- Passes a robot joint's torque from its reducer to the next link.
- Datum: the link socket's rim; plus is toward the reducer.
- Link: bore 126 mm, 17 deep; twelve M5 radial screws at -6.5, reaching 9.5 mm inside the bore; a 6 mm dowel beside them.
- Reducer's inner ring: a 90 mm hub whose end is at +1.5, its larger face at +7.5; eight M8 threads and a 6 mm pin on a 76 mm circle.
- Housing: starts at +0.5, bore 138 mm. In it sits a lip seal for a 130 mm track, its lip at +5.7.
- A hollow shaft, 20 mm at its seat, is pressed into the middle. A harness clip needs two M3 threads, 28 mm apart, on the link's side.
- 420 N m peak, 480 when the brake slips; 120°/s.
- Dust outside, grease inside. Low weight counts.
- 600 a year.

All its working faces are round and share one axis, so it is turned from bar and then drilled.

I choose 7075-T6. Steel would need no coating but weighs nearly three times as much. The seal's 130 mm track is hard anodised against wear.

The spigot is 125.94 mm, 0.06 under the bore, and 13 long. It is solid, so the M5 threads and the dowel hole are blind. At 480 N m each radial screw takes 480 / 0.063 / 12 = 635 N in shear.

A 90 mm recess centres the flange on the reducer's hub. It seats on the hub's end alone, and the outer face stays 0.5 mm clear, so only one face sets its position. Eight M8 screws at 15 kN and a friction of 0.15 hold 8 x 15,000 x 0.15 x 0.038 = 684 N m.

A collar of 137.4 mm runs in front of the seal with 0.3 mm of gap and keeps coarse dust off the lip.

The model, in FreeCAD:

```python
"""Output flange 32. z = 0 is the housing's end and plus is toward the reducer; the brief's datum, the link socket's rim, lies at z = -0.5."""

import math
import FreeCAD as App
import Part
from FreeCAD import Vector

GAP = 0.5  # between two links that turn on each other
LEAD = 0.5  # lead-in chamfer
PITCH = {2.5: 0.45, 3: 0.5, 4: 0.7, 5: 0.8, 6: 1.0, 8: 1.25, 10: 1.5, 20: 1.5}
CLEAR = {2.5: 2.9, 3: 3.4, 4: 4.5, 5: 5.5, 6: 6.6, 8: 9.0}


class Socket:
    """The end of a link: it takes a spigot, clocked by a dowel in a slot and drawn tight all round by radial screws under a band."""

    outside = 144
    bore = 126
    band = 13  # width
    groove = 2.5  # depth under the band
    screw = 5
    screw_length = 16
    screws = 12
    pin = (6, 12)  # the dowel: size, length

    spigot = band
    rebate = outside - 2 * groove


SPIGOT_PLAY, PIN_PROUD = 0.06, 5


class Joint:
    """One size of joint."""

    end = Socket  # on the output side
    flange = 7  # z of the output bearing's inner ring
    reducer = 138  # outside diameter
    hub = (90, 6)  # of its inner ring: diameter, length
    flange_bolts = (8, 8, 25, 76)  # count, thread, length, circle
    dowel = 6
    tail_bearing = (6704, 20, 27)  # of the output shaft: number, bore, outside
    seal = 130  # bore of the output flange's lip seal

    z_tip = -GAP - end.spigot
    z_hub = flange - hub[1]
    tube_seat = tail_bearing[1]  # both ends of the output shaft


ANCHOR_SPAN = 28
DUST_COLLAR = 1.5
UP = Vector(0, 0, 1)


def section(corners):
    """Half of a turned shape."""
    points = [Vector(r, 0, z) for r, z in corners]
    return Part.Face(Part.makePolygon(points + points[:1]))


def circle_of(count, diameter, z=0, start=0):
    """Points on a bolt circle."""
    angles = [math.radians(start + 360 * k / count) for k in range(count)]
    return [Vector(diameter / 2 * math.cos(a), diameter / 2 * math.sin(a), z) for a in angles]


def through(point, size, depth):
    """A hole right through, from the tip up."""
    return Part.makeCylinder(size / 2, depth + 2, point - UP, UP)


def blind(point, direction, size, depth):
    """A blind tapped hole: the thread, and the drill that runs on past it."""
    pitch = PITCH[size]
    core = round((size - pitch) * 20) / 20
    return [
        Part.makeCylinder(size / 2, depth, point, direction),
        Part.makeCylinder(core / 2, depth + 3 * pitch, point, direction)]


def spigot_holes(socket):
    """For the radial screws and the dowel: blind in a solid spigot."""
    z = -GAP - socket.band / 2
    reach = socket.screw_length - (socket.rebate - socket.bore) / 2
    holes = []
    for point in circle_of(socket.screws, socket.bore, z, 180 / socket.screws):
        holes += blind(point, Vector(-point.x, -point.y, 0), socket.screw, reach + 1.5 * PITCH[socket.screw])
    holes.append(Part.makeCylinder(
        socket.pin[0] / 2, socket.pin[1] - PIN_PROUD + 2, Vector(socket.bore / 2, 0, z), Vector(-1, 0, 0)))
    return holes


def flange_profile(j):
    """From the tip: spigot and dust collar. From the back: the seal's track, and the seats of the reducer's hub and the output shaft."""
    spigot, collar, track, back = (j.end.bore - SPIGOT_PLAY) / 2, j.reducer / 2 - 0.3, j.seal / 2, j.flange - GAP
    hub, seat = j.hub[0] / 2, j.tube_seat / 2
    front = [(spigot - LEAD, j.z_tip), (spigot, j.z_tip + LEAD), (spigot, -GAP), (collar, -GAP)]
    rear = [(track - LEAD, back), (track, back - 2 * LEAD), (track, DUST_COLLAR - GAP), (collar, DUST_COLLAR - GAP)]
    return front, rear, [(hub + LEAD, back), (hub, back - LEAD), (hub, j.z_hub), (seat + 0.3, j.z_hub), (seat, j.z_hub - 0.3), (seat, j.z_tip)]


def flange_holes(j):
    thick = j.z_hub - j.z_tip
    count, thread, _, circle = j.flange_bolts
    holes = [through(point, CLEAR[thread], thick) for point in circle_of(count, circle, j.z_tip, 180 / count)]
    holes.append(through(Vector(circle / 2, 0, j.z_tip), j.dowel, thick))
    for point in circle_of(2, ANCHOR_SPAN, j.z_tip):
        holes += blind(point, UP, 3, 6)
    return holes + spigot_holes(j.end)


front, rear, inside = flange_profile(Joint)
flange = section(front + rear[::-1] + inside).revolve(Vector(0, 0, 0), UP, 360)
for hole in flange_holes(Joint):
    flange = flange.cut(hole)

result = flange
Part.show(result)
```
